- It holds the index mirror of a sextant upright on the swinging arm, and lets the user tilt it square.
- Datum: the pivot axis on the arm's flat top. The mirror faces -x.
- Mirror: 40 wide x 34 high x 3 mm, corners 2.5 mm radius, silvered behind. Its back must lie in the plane x = 0, centred on the axis and 20.75 mm above the arm.
- Two M3 cheese head screws, heads 5.5 mm across, go down through the arm at x = 8.5, y = ±14, driven from above.
- Four spring clips, each with one M2 screw 2.2 mm behind the glass's front, press on its face with about 1.5 N each.
- Light arrives at up to 87 degrees from square, so the rim mustn't stand in front of the glass.
- Salt air, 400 a year.

Grazing light decides the front: the rim ends flush with the glass. The mirror drops into a pocket 40.3 x 34.3 mm, whose corners match its own 2.5 mm radius.

I mill the holder from aluminium 6061 and anodise it black, which resists salt and kills stray reflections. The rim is about 3.5 mm wide, enough for the clips' M2 threads: two on top and one at each side.

Three points define a plane, so the glass lies on a small rest at the bottom and on two M2.5 screws near the top. The pocket is 1 mm deeper everywhere else. The screws sit about 27 mm above the rest, so one 0.45 mm turn of both tilts the mirror by about a degree.

A 3 mm flange reaches back to x = 13. Its screw heads clear the upright back by 1.75 mm, so a driver comes straight down before the tilting screws are fitted.

The part in CadQuery (millimetres):

```python
"""Index holder. The glass faces -x, with its silvered back over the pivot; it lies on three points: a rest and two screws."""

import cadquery as cq

CLEAR = {2: 2.4, 2.5: 2.9, 3: 3.4, 4: 4.5}

INDEX_GLASS = (40, 34)
GLASS_T = 3
GLASS_GAP = 1
GLASS_PLAY = 0.3
RIM = 3.5
REST = 6
INDEX_L, INDEX_H, INDEX_BACK, INDEX_CORNER, FLANGE = 47, 41.5, 4, 2.5, (13, 38, 3)
FLANGE_HOLES = [(8.5, y) for y in (-14, 14)]
INDEX_ADJUSTERS = [(y, 34) for y in (-15, 15)]
CLIP_SET = 2.2
INDEX_CLIPS = [(CLIP_SET - GLASS_T, y) for y in (-15, 15)]

w, h = (size + GLASS_PLAY for size in INDEX_GLASS)
low = (INDEX_H - h) / 2

holder = (
    cq.Workplane("XY", origin=(-GLASS_T, 0, 0))
    .box(GLASS_T + INDEX_BACK, INDEX_L, INDEX_H, centered=(False, True, False))
    .union(cq.Workplane("XY").box(*FLANGE, centered=(False, True, False)))
)

pocket = (
    cq.Workplane("YZ", origin=(0, 0, INDEX_H / 2))
    .rect(w, h)
    .extrude(-GLASS_T)
    .edges("|X")
    .fillet(INDEX_CORNER)
)

rest = (
    cq.Workplane("YZ", origin=(0, 0, low + REST / 2))
    .rect(REST, REST)
    .extrude(GLASS_GAP)
    .edges("|X and >Z")
    .fillet(2)
)
gap = (
    cq.Workplane("YZ", origin=(0, 0, INDEX_H / 2))
    .rect(w, h)
    .extrude(GLASS_GAP)
    .cut(rest)
    .edges("|X and (<Z or >Z)")
    .fillet(INDEX_CORNER)
)

flange_holes = cq.Workplane("XY").pushPoints(FLANGE_HOLES).circle(CLEAR[3] / 2).extrude(FLANGE[2])
adjusters = cq.Workplane("YZ").pushPoints(INDEX_ADJUSTERS).circle(2.5 / 2).extrude(INDEX_BACK)
top_clips = (
    cq.Workplane("XY", origin=(0, 0, INDEX_H))
    .pushPoints(INDEX_CLIPS)
    .circle(2 / 2)
    .extrude(-(RIM + 0.5))
)
left_clip = (
    cq.Workplane("XZ", origin=(CLIP_SET - GLASS_T, -INDEX_L / 2, 10))
    .circle(2 / 2)
    .extrude(-(RIM + 0.5))
)
right_clip = (
    cq.Workplane("XZ", origin=(CLIP_SET - GLASS_T, INDEX_L / 2, 10))
    .circle(2 / 2)
    .extrude(RIM + 0.5)
)

result = (
    holder.cut(pocket)
    .cut(gap)
    .cut(flange_holes)
    .cut(adjusters)
    .cut(top_clips)
    .cut(left_clip)
    .cut(right_clip)
)
```
